A beam along the top of a pressure hull carries two lifting lugs of an underwater vehicle. Datum: the first frame; distances run aft.

- It is screwed down to five frames at 0, 540, 960, 1,380 and 1,800 mm, with two M10 screws each, 30 mm either side of the middle.
- The lugs are at 330 and 1,555 mm. They are 20 mm thick across the beam and 87 mm long, their upright edges rounded by 3 mm, with two M10 cross bolts 56 mm apart, 12.5 mm above the beam's seat.
- Worst load on a lug: 13.3 kN, with 11.6 kN up, 5.7 kN along and 3.3 kN across. It acts 75.5 mm above those bolts.
- An M12 cap screw's head, 18 mm across, stands up from the hull at 395 mm. The beam must keep it from moving.
- Room: 75 mm to the narrower side of the middle. It is 31 mm high in the middle, 27.9 mm under a strap that starts 49 mm out on the narrower side, and 25.3 mm at 60 mm out on the wider side, where the skin curves down.
- Seawater. Lugs and screws are of stainless steel. The frames are of bare aluminium, and their screws join them to zinc anodes on the keel. Four a year.

Bending between the first two frames decides the section. Taken as simply supported, the lug's lift and its pull along the beam give 5.3 kN at the first frame. At 330 mm that makes 1.75 kN m. Beside the lug's slot, 100 mm of width remains. A 25 mm bar then bears 1.75 × 10⁶ / (100 × 25² / 6) = 168 MPa, against a yield of 240 MPa. A 20 mm bar would reach 263 MPa and bend for good.

So I saw 120 x 25 mm flat bar of 6061-T6 to 1,850 mm. Mortises of 20.2 x 94 mm go right through. Their long cheeks take the cross pull, and 10.2 mm cross holes take the bolts. The frame screws are countersunk, as there is little room above. A square top edge on the wider side clears the skin by only 0.3 mm, less than flat bar varies in thickness. So both long top edges get a 3 mm bevel, which leaves almost 0.9 mm and raises the stress beside the lug's slot only to 170 MPa. An 18.5 mm hole drops over the screw head with 0.25 mm of play all round. The bar stays bare, so that it touches the frames metal to metal and their zinc anodes protect it beside the stainless steel. It is rinsed after each dive.

The part in CadQuery (millimetres):

```python
"""Lift rail. x points to port, y aft and z up. y counts from the vehicle's nose, so the first frame lies at 1060; z = 0 is the beam's seat."""

import cadquery as cq

CLEAR = {3: 3.4, 5: 5.5, 6: 6.6, 8: 9, 10: 11, 12: 13.5, 16: 16.5}
CAP_HEAD = {3: 5.5, 5: 8.5, 6: 10, 8: 13, 10: 16, 12: 18}
SUNK_HEAD = 2.24  # ISO 10642, times the thread's size

ROUTED_R = 6  # corners that the router leaves
HULL_Y = (830, 1440, 1470, 3245)  # the sealing faces, from the front
BULKHEAD_T = HULL_Y[2] - HULL_Y[1]
FRAME_Y = (1060, 1600, 2020, 2440, 2860)
RAIL_W = 120
RAIL_T = 25
RAIL_BEVEL = 3  # along both top edges, as the skin curves down over one of them
RAIL_SCREW_X = 30
RAIL_Y = (FRAME_Y[0] - 25, FRAME_Y[-1] + 25)
LUG_Y = (1390, 2615)
LUG_T = 20
LUG_MORTISE, LUG_SCREW, LUG_SCREW_HOLE = (LUG_T + 0.2, 94), 28, 10.2

RAIL_FRAME_HOLES = [(side * RAIL_SCREW_X, y) for y in FRAME_Y for side in (-1, 1)]
RAIL_LUG_HOLES = [(y + way * LUG_SCREW, RAIL_T / 2) for y in LUG_Y for way in (-1, 1)]
RAIL_PEG_HOLE = (0, HULL_Y[1] + BULKHEAD_T / 2)  # a screw's head in it keeps the hull from sliding and turning


def lug_mortises():
    return (
        cq.Workplane("XY")
        .pushPoints([(0, y) for y in LUG_Y])
        .rect(*LUG_MORTISE)
        .extrude(RAIL_T)
        .edges("|Z")
        .fillet(ROUTED_R)
    )


rail = (
    cq.Workplane("XY", origin=(0, RAIL_Y[0], 0))
    .box(RAIL_W, RAIL_Y[1] - RAIL_Y[0], RAIL_T, centered=(True, False, False))
    .edges("|Y and >Z")
    .chamfer(RAIL_BEVEL)
    .cut(lug_mortises())
)
rail = (
    rail.faces(">Z")
    .workplane(origin=(0, 0, 0))
    .pushPoints(RAIL_FRAME_HOLES)
    .cskHole(CLEAR[10], SUNK_HEAD * 10, 90)
)
rail = (
    rail.faces(">Z")
    .workplane(origin=(0, 0, 0))
    .pushPoints([RAIL_PEG_HOLE])
    .hole(CAP_HEAD[12] + 0.5)
)
rail = (
    rail.faces(">X")
    .workplane(origin=(0, 0, 0))
    .pushPoints(RAIL_LUG_HOLES)
    .hole(LUG_SCREW_HOLE)
)

result = rail
```
